- A small air distribution box sits on the wrist of a therapy glove. This part finishes its top and hides three screws.
- The box's outline, in mm from its centre line and symmetrical about it, has corners at (0, 43.5), (35, 39), (39.8, 19) and (35.6, -2), rounded to 70, 7.5, 60 and 4.5.
- The cover has a flat recess 3.3 mm inside that outline, 0.7 mm deep.
- Screw pockets about 5 mm across open into the recess at (-16, 6), (16, 6) and (0, 31). The screw heads end 3.1 mm below its floor.
- It carries no load beyond knocks, sleeves and wiping.
- It is the most visible surface of the glove.
- One per glove, 30,000 a year.

A flat cover with no holes needs no mould. Glossy black polycarbonate sheet, cut on a steel-rule die, brings its finish with it, and it is tough enough to take knocks over the open screw pockets.

The outline runs 4.2 mm inside the box's edge. That leaves a 0.9 mm gap to the recess, so the plate drops in despite small errors in cutting and placing, and the gap follows the box's shape almost evenly. It widens to about 1.05 mm only at the two corners that the box rounds to 4.5, where the plate keeps a radius of 0.8 mm.

The sheet is 1 mm thick in a 0.7 mm recess, so it stands 0.3 mm proud. The recess still shields most of its edge from a passing sleeve.

It is stuck to the recess floor. The screw heads lie well below, so nothing lifts it. To reach the screws, the plate has to be peeled off.

CAD program (build123d, mm):

```python
"""Distributor plate."""

from build123d import *

BOX_CORNERS = ((0, 43.5, 70), (35, 39, 7.5), (39.8, 19, 60), (35.6, -2, 4.5))  # half of the outline: x, y, radius
PLATE_IN = 4.2
PLATE_T = 1


def box_outline(inset=0.0):
    corners = [*BOX_CORNERS, *[(-x, y, r) for x, y, r in BOX_CORNERS[:0:-1]]]
    with BuildSketch() as outline:
        Polygon(*[(x, y) for x, y, _ in corners[::-1]], align=None)
        if inset:
            offset(amount=-inset, kind=Kind.INTERSECTION, mode=Mode.REPLACE)
        for x, y, radius in corners:
            fillet(outline.vertices().sort_by_distance((x, y, 0))[0], max(radius - inset, 0.8))
    return outline.sketch


with BuildPart() as part:
    extrude(box_outline(PLATE_IN), amount=PLATE_T)

result = part.part
```
